This part carries the end stops and position switches of a turntable. Datum: yaw axis and deck top; angles run from +x.

- The disc has a radius of 170 mm. Its lug's underside passes 21 mm above the deck, at home on 87°.
- Two stop angles stand at 72° and 102°, from radius 174 to 198 mm. Each takes two M5 screws, at 180 and 192 mm, 6 mm toward home from its own line. A stop takes 370 N, 25 mm above the deck.
- Three switches, 8 mm high, at 72°, 87° and 102°: M3 pairs 10 mm apart at radius 230 mm. They sense steel within 5 mm.
- The deck is 320 mm wide, with M5 threads at (±149, 136) and (±137, 205). A cover begins at y = 268 mm.
- Four M4 screws rise through at (−85, 184), (−78, 233), (104, 174) and (102, 224).

Five a year.

One plate holds stops and switches, so a single set-up on the mill fixes their positions to each other. It is 6061-T6.

Thickness comes from the sensing gap. With 10 mm of plate and an 8 mm switch, the lug passes 21 − 18 = 3 mm above, inside the 5 mm range. It also gives the M5 and M3 screws enough thread without nuts.

The inner edge is an arc of 173 mm, 3 mm clear of the disc. The plate is as wide as the deck and runs from y = 120 to 245 mm, so its two ends reach round the disc to the outer deck screws.

A stop's 370 N acts 15 mm above the plate. That pulls on its two screws with about 370 × 15 / 32 = 170 N together.

CAD program (OpenSCAD, mm):

```openscad
// Stop plate.

$fn = 96;

DECK_W = 320;
DISC_D = 340;
PITCH = 8;
BELT_TEETH = 238;
BIG_TEETH = 78;
SMALL_TEETH = 26;
BIG_R = BIG_TEETH * PITCH / (2 * PI);
SMALL_R = SMALL_TEETH * PITCH / (2 * PI);
HALF_SPAN = (BELT_TEETH - (BIG_TEETH + SMALL_TEETH) / 2) * PITCH / 4;
SPAN = HALF_SPAN + sqrt(pow(HALF_SPAN, 2) - pow(BIG_R - SMALL_R, 2) / 2);  // from the yaw axis to the motor's
BELT_SLANT = asin((BIG_R - SMALL_R) / SPAN);
DRIVE_ANGLE = 87;
SKIRT_R = 110;
SKIRT_FOOT_SCREWS = [170, 220];
STOP_ANGLE = 15;
LIMIT_ANGLE = 13;
STOP_R = 186;  // the lug is right over a limit switch as it meets the pad, and holds it tripped while the pad gives
BLOCK_T = 4;
BLOCK_SCREWS = [12, 32];
PAD_T = 15;
LUG_W = 14;
SWITCH_SCREW_R = 230;
SWITCH_SCREWS = 10;
SWITCH_LEAD = 2;
STOP_PLATE_Y = [120, 245];
STOP_PLATE_T = 10;
STOP_PLATE_GAP = 3;
STOP_PLATE_SCREWS = [[149, 136], [137, 205]];
SIDES = [-1, 1];
CLEARANCE_4 = 4.5;
CLEARANCE_5 = 5.5;

BLOCK_OFFSET = LUG_W / 2 + PAD_T + BLOCK_T;

module outline() {
    offset(r = 2) offset(delta = -2)
        difference() {
            translate([-DECK_W / 2, STOP_PLATE_Y[0]])
                square([DECK_W, STOP_PLATE_Y[1] - STOP_PLATE_Y[0]]);
            circle(DISC_D / 2 + STOP_PLATE_GAP, $fn = 360);
        }
}

module stop_plate_to_deck() {
    for (s = SIDES, p = STOP_PLATE_SCREWS)
        translate([s * p[0], p[1]])
            circle(d = CLEARANCE_5);
}

module skirt_to_deck() {
    for (s = SIDES, x = SKIRT_FOOT_SCREWS)
        rotate(DRIVE_ANGLE - s * BELT_SLANT)
            translate([x, s * SKIRT_R])
                circle(d = CLEARANCE_4);
}

module block_to_plate() {
    for (s = SIDES, t = SIDES)
        rotate(DRIVE_ANGLE + s * STOP_ANGLE)
            translate([STOP_R + t * BLOCK_SCREWS[0] / 2, s * (BLOCK_OFFSET - BLOCK_SCREWS[1])])
                circle(d = 5);
}

module switch_to_plate() {
    for (k = [-1, 0, 1], s = SIDES)
        rotate(DRIVE_ANGLE + k * (LIMIT_ANGLE + SWITCH_LEAD))
            translate([SWITCH_SCREW_R, s * SWITCH_SCREWS / 2])
                circle(d = 3);
}

linear_extrude(STOP_PLATE_T)
    difference() {
        outline();
        stop_plate_to_deck();
        skirt_to_deck();
        block_to_plate();
        switch_to_plate();
    }
```
